The flexible toothed cup of a 100 to 1 strain wave gear takes torque from a fixed ring to the output flange. Heights count from the cup's seat on that flange.

- Flange: flat to 39.5 mm across, 14 H7 bore, eight M5 on a 24 mm circle, four 3 mm dowels on 18.6 mm, 22.5° from the nearest M5. Beyond 42.5 mm its rim stands 1.5 high.
- Clamp plate inside: from height 3, flat to 31 mm, with a 13.99 mm spigot.
- Ball bearing inside the mouth: 49.07 mm, 7.2 wide, centred at 24.85, bent 0.23 mm out on one axis and in on the other.
- Fixed ring: 202 double-arc teeth, module 0.254, from 18.5 to 29. Behind them the housing narrows to 53 mm.

Torque: 47 N m rated, 97 at each start, 172 in an emergency. Two bends per input turn, up to 6,000 rpm, for 15,000 hours in grease. We build 5,000 a year.

A ratio of 100 against 202 teeth gives 200 teeth here. The cup must bend billions of times and still carry 172 N m, so every wall is a compromise.

I turn it from 42CrMo4 bar already tempered to 36 to 38 HRC, as hardening later would warp it. The thin wall is turned last, on a plug, and the teeth are broached on that plug. Their roots at 50.2 mm clear the 49.7 mm wall, so the broach passes. The roots are then shot peened.

The wall is 0.3 mm, with 150 MPa of shear at 172 N m. The floor is 0.35 mm and sees 271 MPa where the boss fillet ends. The rim under the teeth is 0.585 mm, and a 2.5 mm taper leads down to the wall.

The boss is 32 mm across and 3 thick, so the clamp plate's flat ends within it and the floor flexes freely, 1.15 mm above the flange's rim. The dowel holes are reamed together with the flange's.

CAD program (FreeCAD, mm):

```python
"""Flexspline. The thin toothed cup, round as it is cut: the wave generator bends its rim out by 0.23 over the balls, into two mesh zones. Origin: the face of its boss."""

import math
import FreeCAD as App
import Part
from FreeCAD import Vector

LEAD = 0.3  # lead-in of spigots and seats
MODULE = 0.254  # 100 diametral pitch
CUP_TEETH = 200
ADDENDUM = 0.6 * MODULE  # to the turned tips; stub teeth, which pass each other between the mesh zones
DEDENDUM = 0.28
TIP_ARC_R = 0.2
TIP_ARC_RISE = 0.175  # of its crest over the pitch circle: the broaches pass over the turned tips
ROOT_ARC_R = 0.18
CUP_PITCH_R = MODULE * CUP_TEETH / 2
CUP_TIP_R = CUP_PITCH_R + ADDENDUM
PILOT_H = 3
M5 = (5, 0.8, 5.5, 8.5, 5, 4)
OUTPUT_BORE_D = 14  # H7
SEAT_Z = -26  # face under the cup; this and PILOT_H count from the housing's mounting face, 26 above the seat
CUP_BORE_D = 49.07
CUP_WALL = 0.3
CUP_L = PILOT_H - SEAT_Z
CUP_CORNER_R = 1.2
CUP_TEETH_L = 10
CUP_TAPER_L = 2.5  # from the toothed rim down to the wall
BOSS_D = 32
BOSS_T = 3
BOSS_FILLET = 1
DIAPHRAGM_T = 0.35
CUP_SCREW_PCD = 24
CUP_SCREWS = 8
CUP_SCREW_ANGLE = 22.5
DOWEL_D = 3  # m6, pressed into H7 holes that are reamed through cup and output ring together
DOWEL_PCD = 18.6
DOWELS = 4  # with the screws' friction they carry the momentary torque

Z_AXIS = Vector(0, 0, 1)


def polar(radius, degrees):
    return Vector(radius * math.cos(math.radians(degrees)), radius * math.sin(math.radians(degrees)), 0)


def section(*corners):
    """Half section (r, z) of a turned piece. A third number rounds that corner, which must be square."""
    points = [Vector(corner[0], 0, corner[1]) for corner in corners]
    bends = []
    for i, corner in enumerate(corners):
        point = points[i]
        radius = corner[2] if len(corner) == 3 else 0
        back = (points[i - 1] - point).normalize()
        ahead = (points[(i + 1) % len(points)] - point).normalize()
        middle = point + (back + ahead) * (radius * (1 - math.sqrt(0.5)))
        bends.append((point + back * radius, middle, point + ahead * radius, radius))
    edges = []
    for i, (start, middle, end, radius) in enumerate(bends):
        edges.append(Part.LineSegment(bends[i - 1][2], start).toShape())
        if radius:
            edges.append(Part.Arc(start, middle, end).toShape())
    return Part.Face(Part.Wire(edges))


def tooth_outline(teeth, crest_r, crest_arc, trough_r, trough_arc):
    """The wavy outline of a wheel's teeth, or of a ring's gaps, the first crest on +x: two arcs a tooth, joined by their common tangents."""
    pitch = 360 / teeth
    crest, trough = Vector(crest_r - crest_arc, 0, 0), polar(trough_r + trough_arc, pitch / 2)
    span = trough - crest
    normal = polar(1, math.degrees(math.atan2(span.y, span.x) - math.acos((crest_arc + trough_arc) / span.Length)))
    high, low = crest + normal * crest_arc, trough - normal * trough_arc
    next_high, next_low = (App.Rotation(Z_AXIS, pitch).multVec(Vector(point.x, -point.y, 0)) for point in (high, low))
    tooth = [Vector(high.x, -high.y, 0), Vector(crest_r, 0, 0), high, low, polar(trough_r, pitch / 2), next_low, next_high]
    edges = []
    for k in range(teeth):
        turn = App.Rotation(Z_AXIS, k * pitch)
        p = [turn.multVec(point) for point in tooth]
        edges += [
            Part.Arc(p[0], p[1], p[2]).toShape(),
            Part.LineSegment(p[2], p[3]).toShape(),
            Part.Arc(p[3], p[4], p[5]).toShape(),
            Part.LineSegment(p[5], p[6]).toShape(),
        ]
    return Part.Face(Part.Wire(edges))


def cup_teeth():
    return tooth_outline(CUP_TEETH, CUP_PITCH_R + TIP_ARC_RISE, TIP_ARC_R, CUP_PITCH_R - DEDENDUM, ROOT_ARC_R)


def flexspline_section():
    bore, boss, inside, under = OUTPUT_BORE_D / 2, BOSS_D / 2, CUP_BORE_D / 2, BOSS_T - DIAPHRAGM_T
    wall, teeth = inside + CUP_WALL, CUP_L - CUP_TEETH_L
    return [(bore, LEAD), (bore + LEAD, 0), (boss - LEAD, 0), (boss, LEAD), (boss, under, BOSS_FILLET), (wall, under, CUP_CORNER_R + CUP_WALL),
            (wall, teeth - CUP_TAPER_L), (CUP_TIP_R, teeth), (CUP_TIP_R, CUP_L - LEAD), (CUP_TIP_R - LEAD, CUP_L),
            (inside + LEAD / 2, CUP_L), (inside, CUP_L - 2 * LEAD), (inside, BOSS_T, CUP_CORNER_R), (bore + LEAD, BOSS_T), (bore, BOSS_T - LEAD)]


def holes(diameter, pcd, count, start=0):
    """Drills through the boss, evenly spaced on a pitch circle."""
    return [Part.makeCylinder(diameter / 2, BOSS_T + 2, polar(pcd / 2, start + k * 360 / count) - Z_AXIS) for k in range(count)]


cup = section(*flexspline_section()).revolve(Vector(0, 0, 0), Z_AXIS, 360)
cup = cup.rotated(Vector(0, 0, 0), Z_AXIS, 180 / CUP_TEETH)  # the seam lies in a gap, where it splits no tooth
cup = cup.cut(holes(M5[2], CUP_SCREW_PCD, CUP_SCREWS, CUP_SCREW_ANGLE) + holes(DOWEL_D, DOWEL_PCD, DOWELS))

gaps_l = CUP_TEETH_L + CUP_TAPER_L + 1  # runs out 1 over the rim
gaps = Part.makeCylinder(CUP_TIP_R + 2 * MODULE, gaps_l).cut(cup_teeth().extrude(Vector(0, 0, gaps_l)))
cup = cup.cut(gaps.translated(Vector(0, 0, CUP_L - CUP_TEETH_L - CUP_TAPER_L)))

result = cup
Part.show(result)
```
